- Purpose: links two racks on opposite sides so that the two jaws of a phone clamp always open by the same amount.
- The racks' pitch lines lie 5.6 mm either side of the axis. Module 0.8, pressure angle 20°, tooth height above the pitch line 0.64 mm, teeth 0.12 mm thinner than nominal, 2.5 mm thick.
- Each rack moves 12.5 mm.
- Bearings: a plain 5.3 mm bore on each side, with faces 2.9 mm apart. One bore is 2.0 mm deep, the other 1.7 mm.
- Load: each jaw has its own spring, so only the difference between them passes through, plus a hand pulling one jaw alone: about 9 N and friction.
- Slow, by hand, greased, indoors.
- 100 a year.

A pitch radius of 5.6 mm at module 0.8 means 14 teeth. So few teeth would be undercut by a full-height rack, but the limit is 7 x sin² 20° = 0.82 module, and these racks stand only 0.8 module high. Plain involute teeth with straight roots will do.

The teeth are 2.5 mm wide, like the racks, which leaves 0.2 mm to each bearing face. They are thinned by 0.12 mm, so printed flanks with a little roughness still turn freely; some backlash does no harm in a clamp.

Journals of 5 mm stand out 1.5 mm on both sides, with chamfered ends to find their bores. They are short of the bottom in both, so the part runs on the gear's side faces and not on its ends.

It is printed in PA12 with the axis upright, so each tooth lies within the layers and is not peeled apart by the load. It turns about 128° over the full travel.

CAD program (build123d, mm):

```python
"""Jaw pinion."""

from math import acos, cos, degrees, pi, radians, sin, tan
from build123d import *

SLIDE_T = 2.5
RACK_MODULE = 0.8
JAW_PINION_TEETH = 14
PRESSURE_ANGLE = 20
THINNING = 0.12
JOURNAL_D = 5
JOURNAL_L = 1.5


def polar(r, angle):
    return r * cos(angle), r * sin(angle)


def teeth(module, count):
    """Involute spur gear with a tooth on +x, thinned for backlash."""
    alpha = radians(PRESSURE_ANGLE)
    base, root, tip = module * count / 2 * cos(alpha), module * (count / 2 - 1.25), module * (count / 2 + 1)
    radii = (base, base + 0.4 * (tip - base), tip)
    halves = [(pi / 2 - THINNING / module) / count + tan(alpha) - alpha - tan(acos(base / r)) + acos(base / r) for r in radii]
    pitch = 2 * pi / count
    with BuildLine() as tooth:
        for side in (-1, 1):
            ThreePointArc(*[polar(r, side * half) for r, half in zip(radii, halves)])
            Line(polar(root, side * halves[0]), polar(base, side * halves[0]))
        Line(polar(tip, -halves[2]), polar(tip, halves[2]))
        Line(polar(root, halves[0]), polar(root, pitch - halves[0]))
    with BuildSketch() as gear:
        make_face([Rot(0, 0, degrees(k * pitch)) * edge for k in range(count) for edge in tooth.edges()])
    return gear.sketch


with BuildPart() as pinion:
    extrude(teeth(RACK_MODULE, JAW_PINION_TEETH), SLIDE_T / 2, both=True)
    Cylinder(JOURNAL_D / 2, SLIDE_T + 2 * JOURNAL_L)
    chamfer(pinion.edges().group_by(Axis.Z)[0] + pinion.edges().group_by(Axis.Z)[-1], 0.3)

result = pinion.part
```
